Upright carrier for the electrics on a robot's moving head. Datum: top centre of the base plate that it screws to; x right, z up. The base has M4 threads at x -65, z -78 and -35, and at x 30 and 65, z -10.

It holds a shelf with valves, 1.8 kg, in front: three M4 screws at x -135, -95 and -55, z 41. The shelf's mass sits about 100 mm above the datum and is shaken at up to 23 m/s² front to back. Two plugs snap into openings of 44 x 12 mm at x -120, z 20 and x 58, z 15. A cable clamp takes M4 at x 58 ±22.5, z 42. A small circuit board stands on a 54 x 48 mm pattern at x -53, z 0. Earth leads end on three M4 screws: at x -138, z 4, at x -112, z -74, and at x 52, z -28, the last in a thread of the base. A harness bracket in front takes two more M4 threads of the base, at x -22, z -79 and -62. The screen of an optional harness ends on an M3 screw at the left edge, z -56, 7 mm behind the base's face. A flat cable rolls past 35 mm in front of the base's face. One per robot, 60 a year.

Many openings and little force: this is a sheet part, laser-cut and bent from 3 mm stainless 304, which needs no coating.

It is 254 mm wide and 140 mm high. The shaken shelf gives 1.8 x 23 = 41 N. At the level of the plug openings, about 85 mm lower, that is 3.5 N m plus 1 N m from the shelf's overhang. There 166 mm of sheet remains, with a section modulus of 250 mm³, so the stress is about 18 N/mm².

Both upright edges are folded for stiffness. The left lip turns back by 14 mm. The right one turns forward, 14 mm deep at the bottom and 31 mm at the top, and so ends 4 mm short of the rolling cable.

The clamp's screws and two of the earth screws get pressed-in nuts, and the board pressed-in standoffs, so these are fitted from one side.

CAD program (CadQuery, mm):

```python
"""Head panel. The base's face lies at y = 0, and its top centre, the brief's datum, at x = 0, z = 290."""

import cadquery as cq


def row(first, pitch, count):
    return [first + pitch * k for k in range(count)]


def spread(pitch, count):
    return row(-pitch * (count - 1) / 2, pitch, count)


def four(across, along):
    return [(u, v) for u in spread(across, 2) for v in spread(along, 2)]


CLEAR = {2.5: 2.9, 3: 3.4, 4: 4.5, 5: 5.5, 6: 6.6, 8: 9}
CLINCH_HOLE = {3: 4.2, 4: 5.4}
STIFF_SHEET = 3
BOARD_HOLES = four(54, 48)
STANDOFF_D = 4.2
PANEL_X, PANEL_END, PANEL_Z, PANEL_TOP, PANEL_LIP, PANEL_WING = -160, 94, 203, 343, 14, 31  # the wing ends 4 behind the rolling cable
PANEL_SCREWS, PANEL_HOLES, LIP_SCREW = [(-65, 212), (-65, 255), (30, 280), (65, 280)], [(24, 216), (41, 225), (59, 225)], (7, 234)
HEAD_EARTH = (-112, 216)
PANEL_BOND = (-138, 294)
PANEL_EARTH = (52, 262)
HARNESS_X = -35
HARNESS_HOLE = 13
HARNESS_ZS = (8, 25)
HARNESS_SCREWS = [(HARNESS_X + HARNESS_HOLE, PANEL_Z + z) for z in HARNESS_ZS]
TRAY_X = -153
TRAY_SCREWS = [(x, -12) for x in row(18, 40, 3)]
CONNECTOR_CUT = (44, 12)
PANEL_CONNECTORS = [(-120, 310), (58, 305)]
HEAD_BOARD = (-53, 290)
Z_CLAMP_PITCH = 45
Z_CLAMP_RISE = 27
PANEL_CLAMP = (PANEL_CONNECTORS[1][0], PANEL_CONNECTORS[1][1] + Z_CLAMP_RISE)


def drill(plane, points, d, depth):
    """Pins to cut holes with, from the plane along its normal."""
    return plane.pushPoints(points).circle(d / 2).extrude(depth)


def about(centre, points):
    return [(centre[0] + u, centre[1] + v) for u, v in points]


def pair_u(centre, pitch):
    return [(centre[0] + u, centre[1]) for u in spread(pitch, 2)]


t, height = STIFF_SHEET, PANEL_TOP - PANEL_Z
face = cq.Workplane("XZ")
lip = cq.Workplane("YZ", origin=(PANEL_X, 0, 0))

# The bent sheet, seen from above: lip, base and wing
panel = (
    cq.Workplane("XY", origin=(0, 0, PANEL_Z))
    .moveTo(PANEL_X, PANEL_LIP - t)
    .lineTo(PANEL_X, t)
    .tangentArcPoint((PANEL_X + 2 * t, -t), relative=False)
    .lineTo(PANEL_END - 2 * t, -t)
    .tangentArcPoint((PANEL_END - t, -2 * t), relative=False)
    .lineTo(PANEL_END - t, -PANEL_WING)
    .lineTo(PANEL_END, -PANEL_WING)
    .lineTo(PANEL_END, -2 * t)
    .tangentArcPoint((PANEL_END - 2 * t, 0), relative=False)
    .lineTo(PANEL_X + 2 * t, 0)
    .tangentArcPoint((PANEL_X + t, t), relative=False)
    .lineTo(PANEL_X + t, PANEL_LIP - t)
    .close()
    .extrude(height)
)

# The wing narrows towards the bottom
wing_cut = [(-PANEL_WING, PANEL_TOP), (-PANEL_LIP, PANEL_Z), (-PANEL_WING, PANEL_Z)]
panel = panel.cut(cq.Workplane("YZ", origin=(PANEL_END, 0, 0)).polyline(wing_cut).close().extrude(-t))

panel = (
    panel.cut(face.pushPoints(PANEL_CONNECTORS).rect(*CONNECTOR_CUT).extrude(t))
    .cut(drill(face, PANEL_SCREWS + HARNESS_SCREWS + [PANEL_EARTH] + about((TRAY_X, PANEL_TOP), TRAY_SCREWS), CLEAR[4], t))
    .cut(drill(face, pair_u(PANEL_CLAMP, Z_CLAMP_PITCH) + [HEAD_EARTH, PANEL_BOND], CLINCH_HOLE[4], t))
    .cut(drill(face, PANEL_HOLES, CLEAR[3], t))
    .cut(drill(lip, [LIP_SCREW], 3, t))
    .cut(drill(face, about(HEAD_BOARD, BOARD_HOLES), STANDOFF_D, t))
)

result = panel
```
